Design the thumb-operated half of a pocket knife's small scissors.

Datum: rivet axis, x toward the point, y toward this jaw's back, z = 0 the shearing face, with the other half at z < 0. The rivet clamps it with a 1.96 mm shank through 1.1 mm of metal.

A peg on the other half, 1.5 mm across, reaches 0.4 mm into our side. It stands at (-3.5, 1.05) with the jaws shut and at (-2.64, 2.52) at 27 degrees, where it must stop us. Shut, our lever lands on a ledge at y = -1.25, x = -21.7 to -20.3.

A return spring, 2.1 mm wide and centred on z = 0, rubs along the lever. It needs 1.6 mm between the lever and the other shank's edge at y = 0.95. The handle's spring lies at y = -2.8, some 9 mm behind the rivet. As the scissors fold, the lever slides in between the handle's two liners, whose inner faces lie at z = 1.15 and -1.15.

The thumb gives 15 N, up to 20 mm back. The edges must stay pressed together to the tip, and a fingernail unfolds the scissors by this jaw. 20,000 a year.

Two things shape this half: a spring wider than one layer, and edges that must touch all the way.

The lever is therefore thicker than the jaw. From 8.3 mm behind the rivet it is 1.45 mm thick and reaches 0.35 mm past the shearing face, so it backs 1.4 of the spring's 2.1 mm. Over its last 7 mm the outer face is ground off at 4°, to lead it in between the liners; there it thins to 0.95 mm at the end, and backs that much less of the spring. The part is blanked from thicker 420 strip, hardened, and ground down from the lever forward.

That grinding also gives the jaw its set: from 6 mm out, the face leans toward the other half, to z = -0.15 at the tip, which presses the edges together.

The lever is 1.8 mm wide with its inner face at y = -0.75, leaving 1.7 mm for the spring. At the thin section, 1.8 by 1.1 mm and up to 13.1 mm from the thumb, 15 N gives about 330 MPa. Its end narrows to 1.3 mm to land on the ledge. A notch behind the rivet clears the peg by 0.15 mm when shut, and its wall meets the peg at 27 degrees. A nail nick lies near the jaw's back.

The part in CadQuery (millimetres):

```python
"""Moving half. Shearing face on z = 0, with the other half at z < 0. The lever is left thicker, to back the return spring.
PEG_X and PEG_Y give the peg's place as the other half has it, whose y runs the opposite way."""

from math import copysign, cos, radians, sin, sqrt, tan
import cadquery as cq

WIDTH = 14
STRIP = 1.2
TOOL_T = 1.1
BREAK_R = 0.3  # corners of blanked outlines
HOLE = 2
NICK_TILT = 20
PEG_X = -3.5
PEG_Y = -1.05
PEG_D = 1.5
NOTCH_R, NOTCH_PLAY = 2.8, 0.15  # the peg's room in the moving half
JAW_L, JAW_BACK, JAW_BELLY_X, JAW_OVERLAP = 19.7, 3, 11, 0.4
THROAT_X, THROAT_Y, NOSE_X, CHEEK_X, CHEEK_R, CROTCH_X, CROTCH_R = 4, 1.5, 3.3, 2.8, 0.8, 5.3, 3
JAW_WEDGE, JAW_WEDGE_LAND, JAW_EDGE_ANGLE = 5, 0.55, 60
JAW_EDGE = (THROAT_X, -THROAT_Y), (2 * JAW_L - THROAT_X, THROAT_Y - 2 * JAW_OVERLAP)
SET_X, SET = 6, 0.15  # the jaw's face leans toward the other half, to z = -SET at its tip, so that the edges press on each other with about 1 N
JAW_BEVELS = [(*JAW_EDGE, JAW_WEDGE_LAND, JAW_WEDGE), (*JAW_EDGE, -SET, JAW_EDGE_ANGLE)]
JAW_NICK = (12.8, 1.9, 0.3), 16, -1
SHANK_BACK, SHANK_W = 2.75, 1.8
LEVER_BACK, LEVER_STEP, LEVER_T = 2.55, 8.3, 1.45
LEVER_L, LEVER_TIP_L, LEVER_TIP_W = 21.3, 1.5, 1.3
LEVER_EASE = (-LEVER_L, WIDTH / 2), (-LEVER_L, -WIDTH / 2), TOOL_T - 0.5, 4  # a lead-in to the slot between the liners
GAPE = 27


def nearest(body, *points):
    """The upright edges of the blank nearest to the points."""
    upright = body.edges("|Z")
    z = TOOL_T - LEVER_T / 2
    return body.newObject([upright.edges(cq.selectors.NearestToPointSelector((x, y, z))).val() for x, y in points])


def nick_plane(at, face):
    normal = (0, -copysign(sin(radians(NICK_TILT)), at[1]), face * cos(radians(NICK_TILT)))
    return cq.Plane(origin=at, xDir=(1, 0, 0), normal=normal)


def nick(at, radius, face):
    groove = (
        cq.Workplane("YZ")
        .polyline([(0, 0), (STRIP, STRIP), (-STRIP, STRIP)])
        .close()
        .revolve(360, (0, radius, 0), (1, radius, 0))
    )
    return cq.Workplane(obj=groove.val().moved(cq.Location(nick_plane(at, face))))


def bevel(start, end, z, angle):
    """What is ground away: the metal lies left of start-end and rises from z at angle, or falls if that is negative."""
    along = cq.Vector(*end) - cq.Vector(*start)
    slope, rise = tan(radians(angle)), copysign(STRIP, angle)
    return (
        cq.Workplane(cq.Plane(origin=(*start, z), xDir=(-along.y, along.x, 0), normal=(along.x, along.y, 0)))
        .polyline([(-BREAK_R, -BREAK_R * slope), (rise / slope, rise), (-BREAK_R, rise)])
        .close()
        .extrude(along.Length)
    )


def moving_blank():
    """A scissor half about its rivet: the jaw lies toward +y, the shank's outer edge at y = -LEVER_BACK."""
    inner, tip = SHANK_W - LEVER_BACK, LEVER_TIP_W - LEVER_BACK
    nose, crotch, cheek = (NOSE_X, -SHANK_BACK), (-CROTCH_X, inner), (-CHEEK_X, JAW_BACK)
    blank = (
        cq.Workplane("XY", origin=(0, 0, TOOL_T - LEVER_T))
        .moveTo(JAW_L, -JAW_OVERLAP)
        .lineTo(THROAT_X, -THROAT_Y)
        .lineTo(*nose)
        .lineTo(0, -SHANK_BACK)
        .lineTo(-CHEEK_X, -LEVER_BACK)
        .lineTo(-LEVER_L, -LEVER_BACK)
        .lineTo(-LEVER_L, tip)
        .lineTo(-LEVER_L + LEVER_TIP_L, tip)
        .lineTo(-LEVER_L + 2 * LEVER_TIP_L, inner)
        .lineTo(*crotch)
        .lineTo(*cheek)
        .lineTo(JAW_BELLY_X, JAW_BACK)
        .tangentArcPoint((JAW_L, -JAW_OVERLAP), relative=False)
        .close()
        .extrude(LEVER_T)
    )
    blank = nearest(blank, crotch).fillet(CROTCH_R)
    blank = nearest(blank, nose).fillet(CHEEK_R)

    stop = PEG_X * cos(radians(GAPE)) - PEG_Y * sin(radians(GAPE)) + PEG_D / 2
    side = -PEG_Y - PEG_D / 2 - NOTCH_PLAY
    notch = (stop, JAW_BACK), (stop, sqrt(NOTCH_R**2 - stop**2)), (-sqrt(NOTCH_R**2 - side**2), side), (-CROTCH_X, side)
    blank = blank.cut(
        cq.Workplane("XY").polyline([*notch, (-CROTCH_X, JAW_BACK)]).close().extrude(2 * LEVER_T, both=True)
    )
    return nearest(blank, (-LEVER_L, -LEVER_BACK), (-LEVER_L, tip), *notch).fillet(BREAK_R)


half = moving_blank()
half = half.cut(
    cq.Workplane("XZ")
    .polyline([(-LEVER_STEP, 0), (-LEVER_STEP, -LEVER_T), (JAW_L, -LEVER_T), (JAW_L, -SET), (SET_X, 0)])
    .close()
    .extrude(WIDTH, both=True)
)
half = half.cut(cq.Workplane("XY").circle(HOLE / 2).extrude(2 * LEVER_T, both=True))
for cut in (*JAW_BEVELS, LEVER_EASE):
    half = half.cut(bevel(*cut))
half = half.cut(nick(*JAW_NICK))

result = half
```
